- Closes a toy quadcopter's body from below and houses its battery. Datum: centre axis, ground; rear is -y.
- Body above: 44 mm octagon, lower edge at z 25.5, inner walls 20.8 mm out; screw bosses at (±19.2, 0). On the diagonals its forks hang down to z 23.5 from 26.5 mm out.
- Cell: lithium polymer in soft foil, 25 x 37 x 7.5 mm, loaded from the rear, may swell 0.5 mm, warms in use.
- Its mated plugs, 6.4 x 3.4 x 13 mm, and their leads stow above the cell.
- Rear door: inner face at y -20.9. It hinges on a 1 mm pin at y -20.3, z 14.2, with knuckles from x 5 to 9 on both sides. Its snap arms, 14 mm apart over their outsides at z 26 to 28, have 0.5 mm barbs 13 mm behind the centre. Fingers must reach behind its edges.
- Arm leads loop down to z 24.7 on the diagonals.
- Hard landings strike here; spare the cell.
- 100,000 a year.

Plate, bay and catches are one ABS moulding with 1 mm walls; a long slide forms the bay.

The bay narrows slightly inward for that slide. At its far end it still measures 26.1 x 8.1 mm, so the cell has 0.5 mm a side and 0.6 mm to swell. The floor is recessed 2.2 mm inside a rim. The rim's end walls reach down to z 12.5, level with the door's knuckles, and the two skids along its sides to z 12.76. A flat floor therefore strikes end walls and knuckles first, then the skids, but not under the cell. To let heat out, the floor has 24 slots of 1 x 8 mm, in three rows of eight, 3 mm from centre to centre and with 3 mm of floor between the rows. They open 192 mm². Three slots of 2.5 x 26 mm would open 195, but bare the cell's foil to any stub or stone point that is thinner than 2.5 mm, and a hard landing could drive one into it. What is thinner than 1 mm, such as a thorn or a wire, still gets through. The slots are short for a reason: between 1 mm slots 26 mm long, some 13 N would push a 2 mm strip of floor 0.75 mm aside, and the point would still get through.

At the rear the side walls stop 2.5 mm short of the door, which makes room for fingertips. Two lugs with 0.99 mm eyes grip the door's pin.

On the roof a pen 15.4 mm wide and 3.4 mm high stows the plugs. Its side walls also carry the 40° catches, which overlap the barbs by 0.45 mm and let go under a firm pull. Openings in the plate pass the battery's leads and the arms' loops. Four lips locate the plate inside the body from side to side; fore and aft only its screws do.

The part in build123d (millimetres):

```python
"""Battery holder."""

import functools
import math
from build123d import *

ARMS = {  # bearing of the arm, hand of its rotor (1: anticlockwise), bearing of the blade
    "front right": (45, 1, 167),
    "front left": (135, -1, 199),
    "rear left": (225, 1, 320),
    "rear right": (315, -1, 127),
}
DECK = 34.4  # top of the frame and of the arms' roots
WALL = 1.1
DRAFT = 0.6
PLAY = 0.1
CLEAR_D = 1.9
SLOT_Y = 1.85
FRAME_HALF, FRAME_WALL, FRAME_Z = 22, 1.2, 25.5
CHEEK_FOOT_X, ROOM_CORNER = 26.5, 23
NOTCH_HALF = 7.5
HOLDER_SCREWS = [(x * 19.2, 0) for x in (1, -1)]
BAY_HALF, BAY_Z, BAY_WALL, BAY_CORNER = 14.4, 12.5, 1, 3
BAY_MOUTH = -20.8
BED_HALF, BED_Y = 12.6, (-17.2, 20.8)  # the floor rises to a flat bed inside a rim of two skids and two end walls, so flat ground never strikes under the cell
PLUG_ROOM = (7.7, 3.2, 3.4)  # half width, far end and height of the pen on the roof that stows the battery's plugs
VENTS, VENT_W, VENT_L = [(3 * a - 10.5, 11 * b) for a in range(8) for b in (-1, 0, 1)], 1, 8  # middles, width and length; narrow and short, to keep stubs and stone points off the cell
CELL_Y = -16.5
CELL_Z = 16
KNUCKLE_R = 1.7
EYE_R = 1.4
EYE_X = (9.2, 10.6)
DOOR_Y, DOOR_Z = KNUCKLE_R - FRAME_HALF, BAY_Z + KNUCKLE_R
FLOOR_EDGE = KNUCKLE_R + 0.2  # behind the door's pin
DOOR_TONGUE_HALF = 7
DOOR_NOTCH_X, DOOR_NOTCH_R = 8.7, 1.5
DOOR_EYE_D = 0.99
BARB_Y = -13.6
BARB_ANGLE = 40


def lean(height, angle=DRAFT):
    return abs(height) * math.tan(math.radians(angle))


def both_sides(half):
    """An outline that is symmetric about its first axis, from one half."""
    return [*half, *((a, -b) for a, b in reversed(half) if b)]


def outline(points, plane=Plane.XY):
    """A face through (a, b) corners; a corner (a, b, c, d) is reached by an arc through (a, b) that ends at (c, d)."""
    edges, here = [], points[-1][-2:]
    for p in points:
        edges.append(Edge.make_line(here, p) if len(p) == 2 else Edge.make_three_point_arc(here, p[:2], p[2:]))
        here = p[-2:]
    return plane * Face(Wire(edges))


def plan(points, z):
    return outline(points, Plane.XY.offset(z))


def oblong(x, y):
    return [(x[0], y[0]), (x[1], y[0]), (x[1], y[1]), (x[0], y[1])]


def drafted(points, z0, z1, angle=DRAFT, plane=Plane.XY):
    """A prism on a straight-sided outline that narrows from z0 to z1."""
    n, inset = len(points), lean(z1 - z0, angle)
    turn = math.copysign(1, sum(a[0] * b[1] - a[1] * b[0] for a, b in zip(points, points[1:] + points[:1])))
    sides = [(Vector(points[(k + 1) % n]) - Vector(points[k])).normalized() for k in range(n)]
    inward = [Vector(-s.Y, s.X) * turn for s in sides]
    small = [Vector(p) + (inward[k - 1] + inward[k]) * (inset / (1 + inward[k - 1].dot(inward[k]))) for k, p in enumerate(points)]
    ends = [outline(points, plane.offset(z0)), outline([(p.X, p.Y) for p in small], plane.offset(z1))]
    return Solid.make_loft([end.outer_wire() for end in ends], ruled=True)


def peg(x, y, d, z0, z1, angle=DRAFT):
    """A round boss or core pin, d across at z0, that narrows toward z1."""
    base = Plane((x, y, z0), x_dir=(0, 1, 0), z_dir=(0, 0, z1 - z0))
    if not angle:
        return Solid.make_cylinder(d / 2, abs(z1 - z0), base)
    return Solid.make_cone(d / 2, d / 2 - lean(z1 - z0, angle), abs(z1 - z0), base)


def across(points, half):
    """A side profile (x, z), drawn out to both sides."""
    return Solid.extrude(outline(points, Plane.XZ.offset(half)), (0, 2 * half, 0))


def rod(d, start, end):
    way = Vector(end) - Vector(start)
    return Solid.make_cylinder(d / 2, way.length, Plane(start, z_dir=way))


def block(x, y, z):
    (x0, x1), (y0, y1), (z0, z1) = sorted(x), sorted(y), sorted(z)
    return Solid.make_box(x1 - x0, y1 - y0, z1 - z0, Plane((x0, y0, z0)))


def octagon(flat, corner):
    k = corner * math.sqrt(2) - flat
    return both_sides([(flat, k), (k, flat), (-k, flat), (-flat, k)])


def at_arms(shape):
    return [Rot(0, 0, bearing) * shape for bearing, _, _ in ARMS.values()]


def bay_cut(half, z0, z1, corner, y):
    bend = corner * (1 - math.sqrt(0.5))
    return outline([(half, z1), (-half, z1), (-half + lean(z1 - z0), z0 + corner), (-half + lean(z1 - z0) + bend, z0 + bend, -half + lean(z1 - z0) + corner, z0),
                    (half - lean(z1 - z0) - corner, z0), (half - lean(z1 - z0) - bend, z0 + bend, half - lean(z1 - z0), z0 + corner)], Plane.XZ.offset(-y))


def bay_room(y0):
    """The battery's tunnel from y0 to its end wall; it narrows inward, and a flat bed carries the cell."""
    y1, cuts = FRAME_HALF - WALL, []
    for y in (y0, y1):
        less = BAY_WALL + lean(y - BAY_MOUTH, 0.5)
        cuts.append(bay_cut(BAY_HALF + 0.1 - less, CELL_Z - lean(y1 - y, 0.5), FRAME_Z - less, BAY_WALL, y).outer_wire())
    return Solid.make_loft(cuts, ruled=True)


def barb_run(height):
    """How far the barb's holding face runs along its arm for that height."""
    return height / math.tan(math.radians(BARB_ANGLE))


def door_hole(d, half):
    return rod(d, (-half, DOOR_Y, DOOR_Z), (half, DOOR_Y, DOOR_Z))


def door_eye(side):
    """A lug on the bed's end wall, round the door's pin."""
    root, low, high = DOOR_Y + FLOOR_EDGE, DOOR_Z - EYE_R, DOOR_Z + EYE_R
    profile = [(root, low), (root, high), (DOOR_Y, high), (DOOR_Y - EYE_R, DOOR_Z, DOOR_Y, low)]
    return Solid.extrude(outline(profile, Plane.YZ.offset(side * EYE_X[0])), (side * (EYE_X[1] - EYE_X[0]), 0, 0))


def roof_opening(z):
    wide, edge = DOOR_NOTCH_X + DOOR_NOTCH_R, DOOR_Y + FLOOR_EDGE - 0.2
    half = [(BAY_MOUTH, wide), (edge, wide), (edge, NOTCH_HALF), (CELL_Y + 1, NOTCH_HALF)]
    return Solid.extrude(plan([(x, y) for y, x in both_sides(half)], z), (0, 0, FRAME_Z - z))


@functools.cache
def make_battery_holder():
    under, edge = FRAME_Z - BAY_WALL, DOOR_Y + FLOOR_EDGE
    with BuildPart() as holder:
        add(drafted(octagon(FRAME_HALF, CHEEK_FOOT_X - 1.2), FRAME_Z, under))
        extrude(bay_cut(BAY_HALF + 0.1, BAY_Z, under, BAY_CORNER, BAY_MOUTH), FRAME_HALF - BAY_MOUTH, dir=(0, 1, 0))
        add(across([(FRAME_HALF, under), (FRAME_HALF - lean(under - BAY_Z), BAY_Z), (FRAME_HALF + 1, BAY_Z)], 20).rotate(Axis.Z, 90), mode=Mode.SUBTRACT)
        add(block((-20, 20), (-30, BAY_MOUTH), (0, DECK)), mode=Mode.SUBTRACT)
        add(bay_room(BAY_MOUTH), mode=Mode.SUBTRACT)
        add(drafted(oblong((-BED_HALF, BED_HALF), BED_Y), BAY_Z, CELL_Z - BAY_WALL - 0.3, 1), mode=Mode.SUBTRACT)

        # the side walls stand back from the door, so that finger and thumb get behind its edges
        back = outline([(-30, 0), (edge, 0), (edge, under - 2), (edge - 0.6, under - 0.6, edge - 2, under), (-30, under)], Plane.YZ.offset(-20))
        add(Solid.extrude(back, (40, 0, 0)), mode=Mode.SUBTRACT)
        add([door_eye(side) for side in (1, -1)])
        add(door_hole(DOOR_EYE_D, BAY_HALF), mode=Mode.SUBTRACT)

        # pen for the battery's plugs and leads; its side walls carry the catches of the door's snap arms
        half, far, high = PLUG_ROOM
        catch, rise = DOOR_TONGUE_HALF + 0.05, half - DOOR_TONGUE_HALF - 0.05
        inside = [(half, edge), (half, BARB_Y - 2), (catch, BARB_Y - 0.5), (catch, BARB_Y + barb_run(0.05)), (half, BARB_Y + barb_run(rise + 0.05)), (half, far)]
        pen = [*inside, *((-x, y) for x, y in reversed(inside)), (-half - WALL, edge), (-half - WALL, far + WALL), (half + WALL, far + WALL), (half + WALL, edge)]
        add(drafted(pen, FRAME_Z, FRAME_Z + high))

        # openings for the battery's leads, the door's notches and each arm's slack, vents, locating lips and screw holes
        add(at_arms(block((ROOM_CORNER + 0.6, CHEEK_FOOT_X), (-SLOT_Y - 1, SLOT_Y + 1), (under, FRAME_Z))), mode=Mode.SUBTRACT)
        add(roof_opening(under - 0.5), mode=Mode.SUBTRACT)
        add([drafted(oblong((x - VENT_W / 2, x + VENT_W / 2), (y - VENT_L / 2, y + VENT_L / 2)), CELL_Z - BAY_WALL - 0.4, CELL_Z + 0.5) for x, y in VENTS], mode=Mode.SUBTRACT)
        lip = FRAME_HALF - FRAME_WALL - 2 * PLAY
        add([drafted(oblong((s * (lip - 1.2), s * lip), (t * 4, t * 10)), FRAME_Z, FRAME_Z + 1.5, 3) for s in (1, -1) for t in (1, -1)])
        add([peg(x, y, CLEAR_D, under, FRAME_Z, 0) for x, y in HOLDER_SCREWS], mode=Mode.SUBTRACT)
    return holder.part


result = make_battery_holder()
```
